A spring cylinder that helps to hold up a robot's arm swings on two pins. Each pin turns in one of these, bolted to an upright face of the robot's frame.
- The frame's pad is 38 mm wide and 170 high, with two M16 threads 128 mm apart.
- The pin's axis lies across the pad, 45 mm out from it and midway between the threads.
- The pin is 44.9 mm in diameter and runs in a bought bush, 45 × 50 × 40 mm.
- It can be slid onto the pin before it is bolted down.
- Load: 24 kN, pressing towards the frame and leaning up to 26° off square.
- The pin swings about 17° each way, slowly, three shifts a day, amid weld spatter.
- 1,000 a year.

The load presses the bracket onto the frame, so the screws mainly keep it from sliding: 24 × sin 26° = 10.5 kN along the face. Since it goes onto the pin first, the eye can be one piece. A split cap would add a joint and two screws.

It is sand cast in ductile iron, with draft on its sides, then milled on foot and bosses and bored for the bush. The bush sees 24,000 / (45 × 40) = 13 MPa.

There are 20 mm of iron between bush and foot, where the load goes, and 17 mm over the top. The ears are 35 mm thick under the M16 heads, after a 3 mm spot face through the cast skin. The foot is 168 mm long and stays on the pad. The bosses are faced to 40 mm, the length of the bush.

The model, in CadQuery:

```python
"""Trunnion bracket."""

import cadquery as cq

STOCK = 3
LEAD_IN = 1
CLEARANCE = {3: 3.4, 4: 4.5, 5: 5.5, 6: 6.6, 8: 9, 10: 11, 12: 13.5, 16: 17.5}
HEAD = {3: 5.5, 4: 7, 5: 8.5, 6: 10, 8: 13, 10: 16, 12: 18, 16: 24}  # ISO 4762
TRUNNION_BUSH = dict(outside=50, width=40)
BRACKET_FOOT, BRACKET_BOLTS = 45, dict(spots=[(0, -64), (0, 64)], size=16, grip=35, sunk=STOCK)

ear, top, half = BRACKET_BOLTS["grip"] + BRACKET_BOLTS["sunk"], BRACKET_FOOT + 42, TRUNNION_BUSH["width"] / 2

# drafted side profile, with stock under the foot
bracket = (
    cq.Workplane("YZ")
    .moveTo(-84, -STOCK)
    .lineTo(84, -STOCK)
    .lineTo(84, ear - 3)
    .tangentArcPoint((81, ear), relative=False)
    .lineTo(49, ear)
    .tangentArcPoint((42, ear + 7), relative=False)
    .tangentArcPoint((0, top), relative=False)
    .tangentArcPoint((-42, ear + 7), relative=False)
    .tangentArcPoint((-49, ear), relative=False)
    .lineTo(-81, ear)
    .tangentArcPoint((-84, ear - 3), relative=False)
    .close()
    .extrude(half - 1, both=True, taper=1.5)
)

# drafted boss, faced to the width of the bush
boss_radius = 37 - 2 * half / (half + STOCK)
boss = (
    cq.Workplane("XY", origin=(0, 0, BRACKET_FOOT))
    .polyline([(-half, 0), (half, 0), (half, boss_radius), (0, 37), (-half, boss_radius)])
    .close()
    .revolve(360, (0, 0, 0), (1, 0, 0))
)

# foot
foot = cq.Workplane("XY", origin=(0, 0, -STOCK - 1)).box(50, 180, STOCK + 1, centered=(True, True, False))
bracket = bracket.union(boss).cut(foot)

# bush seat
bracket = (
    bracket.copyWorkplane(cq.Workplane("YZ", origin=(half, 0, BRACKET_FOOT)))
    .hole(TRUNNION_BUSH["outside"])
    .faces(">X")
    .edges(cq.selectors.RadiusNthSelector(0))
    .chamfer(LEAD_IN)
)

# counterbores and screw holes
size = BRACKET_BOLTS["size"]
result = (
    bracket.copyWorkplane(cq.Workplane("XY", origin=(0, 0, ear + STOCK)))
    .pushPoints(BRACKET_BOLTS["spots"])
    .cboreHole(CLEARANCE[size], HEAD[size] + 2, BRACKET_BOLTS["sunk"] + STOCK)
)
```
